A robot carriage carries an inductive limit sensor, M12 with 4 mm range, looking down at a steel beam. The sensor's face travels 18 mm above the beam's top. We need a target on the beam that trips it near the end of travel.

The sensor must switch 60 mm before the carriage touches its buffers. It must then stay switched for another 20 mm, because the buffers give up to 18, or the controller would think that the axis is free again. The target is fixed from above into M4 threads, which we'll drill in the beam to suit you. Oil and grinding dust settle on everything here. There is one at each end of the track, so 120 a year.

The length follows from the travel: 60 mm before the buffers plus 20 mm past the first touch is 80 mm.

At 18 mm the sensor can't see the beam, so the target has to bring steel close. A bar 16 mm high leaves a 2 mm gap, half the sensor's range, which tolerates some dirt and some error in height. At 16 mm wide it is broader than the 12 mm sensor by 2 mm a side. Both sizes come from one stock bar, 16 mm square in S235, so the part is sawn to length and drilled. Zinc plating keeps off rust.

Two M4 screws hold it, 15 mm from each end. Their heads pass right under the sensor, where a raised head would eat up the gap and an open counterbore could make the signal drop. I countersink the holes to 9 mm, so that flush heads leave the top almost unbroken.

CAD program (CadQuery, mm):

```python
"""Sensor flag."""

import cadquery as cq

CLEAR = {4: 4.5, 5: 5.5, 6: 6.6, 8: 9.0, 10: 11.0, 12: 13.5, 16: 17.5}  # ISO 273, medium
CONE_SINK = 9
LENGTH = 4000
END_T = 15
BUFFER_L = 30
DECK_L = 1080
DECK_Y = 1655
NEAR_STOP = END_T + BUFFER_L + DECK_L / 2 - DECK_Y
FAR_STOP = LENGTH - END_T - BUFFER_L - DECK_L / 2 - DECK_Y
STROKE = 2700
OVERTRAVEL = (FAR_STOP - NEAR_STOP - STROKE) / 2
TRIP = 5
SQUASH = 20
FLAG_W = 16
FLAG_H = 16
FLAG_SCREW_IN = 15
FLAG_L = OVERTRAVEL - TRIP + SQUASH


def flag_screws(length):
    return [FLAG_SCREW_IN, length - FLAG_SCREW_IN]


length = FLAG_L

flag = (
    cq.Workplane("XY")
    .box(FLAG_W, length, FLAG_H, centered=(True, False, False))
    .faces(">Z")
    .workplane(origin=(0, 0, FLAG_H))
    .pushPoints([(0, y) for y in flag_screws(length)])
    .cskHole(CLEAR[4], CONE_SINK, 90)
)

result = flag
```
